This is the right half of a walking toy's gearbox. Sizes are in mm: (back, up) from the crankshaft's axis, depth from the seam.

- Crankshaft 4.0: turns here, design load 44 N. Its gear, 16.6 across, reaches 0.5 deep, and slides to 1.0 when its clutch slips.
- Steel hip rods 4.0 at (0, −24) and (12, −24): fixed here. Collars 5.4 × 1.6 centre on the seam.
- Gear pins 2.0 at (5.25, 9.1), (−2.4, 15.5), (4.9, 22.3), reaching 6.8, 5.2 and 1.4 deep. Their gears end 1.8 deep, and 1.5 and 6.1 beyond the seam.
- Motor at (0.9, 31.8): 20.1 across, flats 15.1 apart, 19.2 deep, square-ended; tail boss 10. At its deep end a brush box 8.5 wide stands 1.4 above the upper flat, with solder tags 1.6 higher.
- Screws 2.3 × 6 at (−9.1, 7.3), (11.4, −5.5), (6, −17.5), driven from this side. There the other half's posts, 4.4 across, enter 1.0 deep.
- Body keys 10 × 2.2 enter the back at −11.4 and 20 up.
- A crank turns from 8.2 deep. Its lever reaches 7.6 up and 15.8 deep, and loose leads pass above.
- 100,000 yearly.

One moulding has to place this end of every shaft, so the bores share one core and their distances stay true. ABS is stiff enough and shrinks evenly; the walls are 1.4.

The lower part is a flat box 8 deep, because the crank starts at 8.2. Only the motor needs more, so it gets its own cup. A ring 0.6 high on the cup's floor keeps the motor's square end out of the rounded corner.

- Hip rods are pressed into bores of 3.94, in hubs 7.6 across.
- Pins stand in 2.03 bores. A boss rises under each gear, and two of them pass the seam, because those gears end beyond it.
- The crankshaft runs in 4.1, straight through the wall. At 44 N that is 44/(4 × 1.4) = 8 MPa, so it needs grease and a wear test.
- A shelf above the lever keeps the leads out of the crank.

The model, in build123d:

```python
"""Gear case. The cover is the gearbox's other half.

u runs back and v up, with the crankshaft's axis at (-8, 124). The part is drawn with h as the depth from the seam; x runs the other way.
The result is mirrored at the end, so its depth runs toward -Z.
"""

import math
from itertools import combinations
from build123d import *

WALL = 1.5
DRAFT = 1.5  # degrees on skins
PIN_DRAFT, BORE_DRAFT = 0.7, 0.6  # degrees on bosses and ribs, and in pilots and seats
SHUT_OFF = 3  # degrees on open ends and windows, where steel shuts on steel
SLOPE = math.tan(math.radians(DRAFT))
CLEAR_D = 2.6
HEAD_ROOM_D = 4.8
POST_D, WELL_D = 4.5, 7.0
REGISTER, REGISTER_PLAY = 1.0, 0.2
SEAT = 2.3  # from the parting face to the screw's head
PIN_SEAT_D = 2.03
LEAD_IN, PRESS_FIT = 0.3, 0.06  # at the mouth of a bore; how much tighter a pressed bore is than its shaft
KEY_PLAY = 0.1  # on each side of a key or neck that two halves close round
CASE_KEYS, CASE_KEY = (112.6, 144), (10, 2.2)  # their heights; width and thickness
HIP_Y = -8
HIP_Z = 100
LINK_SPAN = 12
ROD_D = 4
ROD_COLLAR = (5.4, 1.6)
MODULE = 0.5
STAGES = ((10, 32), (10, 30), (10, 30), (9, 32))  # teeth of pinion and wheel, from the crankshaft to the motor: 102.4 to 1
SHIFT, BACKLASH = 0.4, 0.08  # pinions are shifted out, wheels in and thinned: contact ratio 1.4, and 1.1 at the end of all play
STAGE_LEANS = (30, -50, 47, -23)  # degrees from upright toward the back, from each shaft to the next
WHEEL_X = (-0.5, 3, 6.3, 9.6)
GEAR_GAP = 0.2
PINION_LONG = 4.8
GEAR_PIN_X = (-6.8, -5.2, -1.4)
CRANK_ABOVE_HIP = 24
SHAFT_RUN_D = 4.1
CRANK_PLAY = 0.2
CLUTCH_HIGH = 0.5
MOTOR_D, MOTOR_FLATS, MOTOR_LONG, MOTOR_X = 20.1, 15.1, 25, 5.8  # the 130 frame; x of its face
MOTOR_TAIL = (10, 2.3)
MOTOR_BRUSH_BOX = (8.5, 1.4, 4.5)
CASE_HALF, CASE_WALL, CASE_REAR = 8, 1.4, 7.1
CASE_COVE = CASE_WALL / 2
MOTOR_SEAT_D, MOTOR_SEAT = 12.6, 0.6  # a ring on the cup's floor keeps the motor's square end out of the rounded corner
CASE_LOWER = ((-11.6, 96), (CASE_REAR - 1.5, 96), (CASE_REAR, 97.5), (CASE_REAR, 151), (-14, 152), (-20.6, 140.5), (-20.6, 128.5))
CASE_BLOCK = tuple((u, v, h) for u, v in CASE_LOWER for h in (0, CASE_HALF))
CASE_STEPS = (11.2, 14.8)  # how far the cover stands out over the second wheel, and over the first wheel and the motor
CASE_SCREWS = ((-17.1, 131.3), (3.4, 118.5), (-2, 106.5))
SHELF = (-13.5, 1.5, 132.4, 133.6, 16.4)  # u and v from and to, and h: over each lever, it keeps the leads out of the crank


def polar(radius, degrees, about=(0, 0)):
    return about[0] + radius * math.cos(math.radians(degrees)), about[1] + radius * math.sin(math.radians(degrees))


def facets(points):
    """Planes (normal, distance) of the convex hill over the points. Its flanks have draft, and start at the points of h = 0 if there are any."""
    points = [Vector(p) for p in points]
    rim, planes = [p for p in points if p.Z == 0] or points, {}
    for a, b, c in combinations(points, 3):
        if (n := (b - a).cross(c - a)).length > 1e-6 and (n := n.normalized() * math.copysign(1, n.Z)).Z > 2 * SLOPE and all(n.dot(p - a) < 1e-6
                for p in points):
            planes[tuple(round(k, 4) for k in n)] = n, n.dot(a)
    for a, b in combinations(rim, 2):
        for n in (Vector(b.Y - a.Y, a.X - b.X), Vector(a.Y - b.Y, b.X - a.X)):
            if n.length > 1e-6 and all(n.dot(p - a) < 1e-6
                                       for p in rim) and any(p.Z > 0 and n.normalized().dot(a - p) < 2 * SLOPE * p.Z for p in points):
                n = (n.normalized() + Vector(0, 0, SLOPE)).normalized()
                planes[tuple(round(k, 4) for k in n)] = n, max(n.dot(p) for p in rim)
    return list(planes.values())


def block(points, r=0.0, wall=0.0, coved=False):
    """A block over the corner points (u, v, h), with edges of radius r, reaching just past the parting face.
    With wall: the room inside it, whose corners have a radius of half the wall at least if it is coved."""
    radius = max(r - wall, wall / 2) if coved else r - wall if r - wall > 0.3 else 0
    planes = [(tuple(n), d - wall - radius) for n, d in facets(points)] + [((0, 0, -1), 0.6 + wall / 3)]
    faces = []
    for n, d in planes:
        sheet = Plane(Vector(n) * d, z_dir=n)
        ring = [tuple(sheet.from_local_coords(p)) for p in ((-400, -400), (400, -400), (400, 400), (-400, 400))]
        for m, e in (p for p in planes if p[0] != n):
            out, kept = [sum(i * j for i, j in zip(m, p)) - e for p in ring], []
            for p, q, s, t in zip(ring, ring[1:] + ring[:1], out, out[1:] + out[:1]):
                kept += [p] * (s <= 0) + ([tuple(i + (j - i) * s / (s - t) for i, j in zip(p, q))] if (s <= 0) != (t <= 0) else [])
            ring = kept
        ring = [p for p, q in zip(ring, ring[1:] + ring[:1]) if math.dist(p, q) > 1e-6]
        faces += [Face(Wire.make_polygon(ring))] if len(ring) > 2 else []
    solid = Solid(Shell(faces))
    return Solid(solid.offset_3d(None, radius).shells()[0]) if radius else solid


def prism(outline, h0, h1, draft=PIN_DRAFT):
    """The outline, a face or its corners, drawn from h0 to h1. It narrows toward h1, or widens with a negative draft."""
    face = outline if isinstance(outline, Face) else Face(Wire.make_polygon([(u, v, 0) for u, v in outline]))
    face = (face if face.normal_at().Z * (h1 - h0) > 0 else -face).moved(Pos(0, 0, h0))
    if not draft:
        return Solid.extrude(face, (0, 0, h1 - h0))
    solid = Solid.extrude(face, (0, 0, h1 - h0))
    return solid.draft([f for f in solid.faces() if abs(f.normal_at().Z) < 0.01], Plane((0, 0, h0), z_dir=(0, 0, h1 - h0)), draft)


def slab(u0, u1, v0, v1, h0, h1, draft=PIN_DRAFT):
    return prism([(u0, v0), (u1, v0), (u1, v1), (u0, v1)], h0, h1, draft)


def peg(at, d, h0, h1, draft=PIN_DRAFT):
    """A round peg or bore of diameter d at h0. It narrows toward h1, or widens with a negative draft."""
    place, long = Plane((*at, h0), z_dir=(0, 0, h1 - h0)), abs(h1 - h0)
    return Solid.make_cone(d / 2, d / 2 - long * math.tan(math.radians(draft)), long, place) if draft else Solid.make_cylinder(d / 2, long, place)


def turned(profile, at=(0, 0)):
    """The profile (radius, h), turned about the pull."""
    return Solid.revolve(Face(Wire.make_polygon([(r, 0, h) for r, h in profile])), 360, Axis.Z).moved(Pos(*at))


def funnel(at, d, h, deep):
    """A lead-in of 45 degrees at the mouth h of a bore that goes on toward h + deep."""
    past = math.copysign(0.1, deep)
    return peg(at, d + 2 * abs(deep + past), h - past, h + deep + past, 45)


def hollow(room, keep=()):
    """Takes the room out, all but the bosses and ribs to keep, and trims the shell at the parting face."""
    room = room[0].fuse(*room[1:]) if room[1:] else room[0]
    add(room.cut(*keep) if keep else room, mode=Mode.SUBTRACT)
    add(Solid.make_box(600, 600, 20, Plane((-300, -300, -20))), mode=Mode.SUBTRACT)


def flared(boss, floor, r):
    """The boss up to the plane floor, which faces away from it, with its root rounded into a thin pad just behind that plane."""
    foot = boss.split(floor.offset(0.1), Keep.BOTTOM).fuse(Solid.make_cylinder(max(boss.bounding_box().size.X, boss.bounding_box().size.Y), 0.3, floor.offset(0.03))).solid()
    return foot.fillet(r, [e for face in foot.faces() for wire in face.inner_wires() for e in wire.edges()])


def footed(boss, points, wall=WALL):
    """A round boss in the room of the block over these points, with its root rounded into the facet that it stands on."""
    at = Vector(boss.center().X, boss.center().Y)
    h, n = min((((d - wall - n.dot(at)) / n.Z, n) for n, d in facets(points)), key=lambda facet: facet[0])
    return flared(boss.rotate(Axis(at, (0, 0, 1)), 90 if n.Z < 0.9999 else 0), Plane((at.X, at.Y, h), z_dir=n), wall / 2)


def wells(places):
    return [peg(at, WELL_D, -REGISTER - 1, 35, -PIN_DRAFT) for at in places]


def head_rooms(places):
    return [peg(at, HEAD_ROOM_D, SEAT, 35, -PIN_DRAFT) for at in places]


def rounded(solid, r, end=-1):
    """A peg or prism, rounded round its highest (-1) or its lowest (0) face."""
    return solid.fillet(r, solid.faces().sort_by(Axis.Z)[end].edges())


def blunt(outline, r):
    """The face with its corners rounded."""
    return outline.fillet_2d(r, outline.vertices())


def screw_holes(places):
    """Gives the wells their registers and clearance holes."""
    add([peg(at, POST_D - 0.1 + REGISTER_PLAY, REGISTER, -1, -3) for at in places], mode=Mode.SUBTRACT)
    add([peg(at, CLEAR_D, 0, SEAT + 0.5, 0) for at in places], mode=Mode.SUBTRACT)


def running_bore(at, d, top):
    """A bore that is straight for its last 3 mm under top, and opens with draft toward the parting face."""
    return turned([(0, -1), (d / 2 + (top - 2) * SLOPE / 2, -1), (d / 2, top - 3), (d / 2, top + 1), (0, top + 1)], at)


def other_hand(piece):
    """The same shell, pulled the other way."""
    with BuildPart() as shell:
        add(piece)
        mirror(about=Plane.XY, mode=Mode.REPLACE)
    return shell.part


HIP, LINK_TOP = (HIP_Y, HIP_Z), (HIP_Y + LINK_SPAN, HIP_Z)


def shafts():
    """Crankshaft, the three gear pins and the motor."""
    places = [(HIP_Y, HIP_Z + CRANK_ABOVE_HIP)]
    for teeth, lean in zip(STAGES, STAGE_LEANS):
        places.append(polar(MODULE * sum(teeth) / 2, 90 - lean, places[-1]))
    return places


CRANK, *GEAR_PINS, MOTOR = shafts()


def cut_of(teeth):
    """Shift and thinning of a pinion's teeth, or of a wheel's."""
    return (SHIFT, 0) if teeth < 17 else (-SHIFT, BACKLASH)


def tip_radius(teeth):
    return MODULE * (teeth / 2 + cut_of(teeth)[0] + 1)


def motor_outline(grow):
    """The can of the 130 frame, with play or a wall round it."""
    return Face(Wire.make_circle(MOTOR_D / 2 + grow)).intersect(Face.make_rect(30, MOTOR_FLATS + 2 * grow)).faces()[0]


def motor_room(h0, h1):
    return prism(motor_outline(0.05), h1, h0, -BORE_DRAFT).moved(Pos(*MOTOR))


def case_body(cover, wall=0.0):
    """The case holds the motor in a cup; the cover steps out over the two upper wheels."""
    cup = MOTOR_LONG - MOTOR_X + 0.1 + MOTOR_SEAT + CASE_WALL
    deep = CASE_STEPS[1] if cover else cup
    lower = block(CASE_BLOCK, 0, wall, True)
    motor = prism(blunt(motor_outline(0.35 + CASE_WALL - wall), 1.1 + CASE_WALL - wall), -0.5 - wall / 3, deep - wall).moved(Pos(*MOTOR))
    drums = [peg(at, 2 * (tip_radius(teeth) + 0.45 + CASE_WALL - wall), high - 0.1 - wall, -0.4 - wall / 3, -PIN_DRAFT)
             for at, (_, teeth), high in zip(GEAR_PINS[1:], STAGES[2:], CASE_STEPS)]
    return [lower, *(rounded(drum, CASE_COVE + CASE_WALL - wall) for drum in (motor, *(drums if cover else [])))]


def case_relief(cover):
    """The shelf over the lever, a swelling round the rear rod's collar, and a fillet at the foot of the cup and of each drum."""
    (_, cup, *drums), over = case_body(cover), block([(u, v, 1.2 * h) for u, v, h in CASE_BLOCK])
    steps = zip(drums, GEAR_PINS[1:]) if cover else [(cup, MOTOR)]
    feet = [s for drum, at in steps for s in flared(drum, Plane((*at, CASE_HALF), z_dir=(0, 0, -1)), CASE_COVE).intersect(over).solids()]
    return [slab(*SHELF[:4], CASE_HALF - 0.5, SHELF[4]), peg(LINK_TOP, ROD_COLLAR[0] + 2.4, -0.3, CASE_HALF - 0.5, DRAFT), *feet]


def rod_hubs():
    return [footed(peg(at, ROD_D + 3.6, -2, 30, -PIN_DRAFT), CASE_BLOCK, CASE_WALL) for at in (HIP, LINK_TOP)]


def rod_seats(d, play):
    """Bores for both hip rods, each with the room for half of its collar."""
    return [s for at in (HIP, LINK_TOP) for s in (running_bore(at, d, CASE_HALF), peg(at, ROD_COLLAR[0] + 0.2, ROD_COLLAR[1] / 2 + play, -1, -SHUT_OFF))]


def pin_seat(at, bottom):
    """Straight for its last 3 mm, and drafted from there to its mouth."""
    r = PIN_SEAT_D / 2
    return turned([(0, bottom), (r, bottom), (r, bottom - 3), (r + 10 * math.tan(math.radians(BORE_DRAFT)), bottom - 13), (0, bottom - 13)], at)


def case_notches():
    """For the torso's keys."""
    half = CASE_KEY[1] / 2 + KEY_PLAY
    return [slab(CASE_REAR - 2, CASE_REAR + 1, v - half, v + half, CASE_KEY[0] / 2 + 2 * KEY_PLAY, -1, -SHUT_OFF) for v in CASE_KEYS]


def gear_case_openings():
    """The screws' wells and the seat of the motor's tail."""
    return [*head_rooms(CASE_SCREWS), peg(MOTOR, MOTOR_TAIL[0] + 0.1, MOTOR_LONG - MOTOR_X - 1, 30, 0)]


def brush_slot():
    half = MOTOR_BRUSH_BOX[0] / 2 + 1.3
    return slab(MOTOR[0] - half, MOTOR[0] + half, MOTOR[1] + 5, MOTOR[1] + 11.5, -1, MOTOR_LONG - MOTOR_X + 0.05, SHUT_OFF)


rests = (WHEEL_X[1] - PINION_LONG, WHEEL_X[2] - PINION_LONG, WHEEL_X[2] - GEAR_GAP)  # x of each gear's inner end
with BuildPart() as case:
    add(case_body(False) + case_relief(False))
    screw_wells = [footed(well, CASE_BLOCK, CASE_WALL) for well in wells(CASE_SCREWS)]
    seat = peg(MOTOR, MOTOR_SEAT_D, MOTOR_LONG - MOTOR_X + 0.1, 30, -SHUT_OFF)
    # a boss under each gear; two of them reach on into the cover. The front well gives way to the sliding crank gear
    can = motor_room(-MOTOR_X - 1, MOTOR_LONG - MOTOR_X + 0.1 + MOTOR_SEAT + 0.5)
    bosses = [peg(at, 4, max(GEAR_GAP - x, -2), 30, -PIN_DRAFT).cut(can) for at, x in zip(GEAR_PINS, rests)]
    gear_room = peg(CRANK, 2 * tip_radius(STAGES[0][1]) + 0.7, CLUTCH_HIGH + 3 * CRANK_PLAY - WHEEL_X[0], -3, -PIN_DRAFT)
    hollow(case_body(False, CASE_WALL), [*(well.cut(gear_room) for well in screw_wells), *rod_hubs(), *bosses, seat])
    add([peg(at, 4, 0.5, GEAR_GAP - x).cut(can) for at, x in zip(GEAR_PINS, rests) if x > GEAR_GAP])
    add([brush_slot(), *case_notches(), *gear_case_openings()], mode=Mode.SUBTRACT)
    add([pin_seat(at, 0.1 - x) for at, x in zip(GEAR_PINS, GEAR_PIN_X)], mode=Mode.SUBTRACT)
    add([peg(CRANK, SHAFT_RUN_D, -1, 30, 0), *rod_seats(ROD_D - PRESS_FIT, 0)], mode=Mode.SUBTRACT)
    add([funnel(at, PIN_SEAT_D, GEAR_GAP - x, LEAD_IN) for at, x in zip(GEAR_PINS, rests)], mode=Mode.SUBTRACT)
    screw_holes(CASE_SCREWS)

result = other_hand(case.part)
```
